- Closes the foot of a lamp's tubular column, ties it to the base and lets the mains cord in.
- Datum: the column's axis and the seat plane under the plug; y points to the rear.
- The steel tube is 25.4 mm outside and bored to 23.4 mm for 18 mm from its lower end. Leather is wrapped over tube and plug, so nothing may stand out beyond 25.4 mm.
- The seat is a flat brass ring with a 21 mm hole.
- Two M6 screws come from below at x = ±6.5, y = 0 and reach 8.2 mm above the seat.
- A flat cord, 6.3 × 3.6 mm, rises at y = 5.5 and must not chafe.
- Worst load: 12 N·m tipping the column forward.
- 1,200 a year, for dry rooms.

The plug is turned from S235, which brazes well to the steel tube. Its 23.3 mm body leaves 0.1 mm on the diameter for the braze and enters the tube by 16 mm. A 2 mm flange, 25.4 mm across, carries the tube's end and bears on the seat ring.

Both M6 threads run right through. The screws engage 8.2 mm, more than their own diameter. A forward moment of 12 N·m tips the plug about its flange edge, 12.7 mm from the screws: 945 N, shared by two, which is little for M6.

The cord's hole is 8 mm across. It leaves 1.5 mm of steel to each screw thread and about 2 mm to the outside. Both mouths are chamfered to 9.2 mm, so the cord meets no sharp edge. Zinc plating follows brazing.

The part in FreeCAD (millimetres):

```python
"""Column plug."""

import FreeCAD as App
import Part
from FreeCAD import Vector

EDGE = 0.4
BOLT_D = 6
BOLT_SPAN = 13
BOLT_SPOTS = [(u * BOLT_SPAN / 2, 0) for u in (-1, 1)]
COLUMN_D = 25.4
SEAT_BORE = 23.4
BRAZE_GAP = 0.1
PLUG_L, PLUG_FLANGE, WAY_D, WAY_Y, WAY_MOUTH = 18, 2, 8, 5.5, 9.2  # plug, and the cord's way through it
PLUG_D = SEAT_BORE - BRAZE_GAP

flange = Part.makeCylinder(COLUMN_D / 2, PLUG_FLANGE)
spigot = Part.makeCylinder(PLUG_D / 2, PLUG_L - PLUG_FLANGE - EDGE, Vector(0, 0, PLUG_FLANGE))
tip = Part.makeCone(PLUG_D / 2, PLUG_D / 2 - EDGE, EDGE, Vector(0, 0, PLUG_L - EDGE))
plug = flange.fuse(spigot).fuse(tip)

for x, y in BOLT_SPOTS:
    plug = plug.cut(Part.makeCylinder(BOLT_D / 2, PLUG_L, Vector(x, y, 0)))
plug = plug.cut(Part.makeCylinder(WAY_D / 2, PLUG_L, Vector(0, WAY_Y, 0)))

# both mouths of the cord's way
mouth = (WAY_MOUTH - WAY_D) / 2
plug = plug.cut(Part.makeCone(WAY_MOUTH / 2, WAY_D / 2, mouth, Vector(0, WAY_Y, 0)))
plug = plug.cut(Part.makeCone(WAY_D / 2, WAY_MOUTH / 2, mouth, Vector(0, WAY_Y, PLUG_L - mouth)))

result = plug.removeSplitter()
Part.show(result)
```
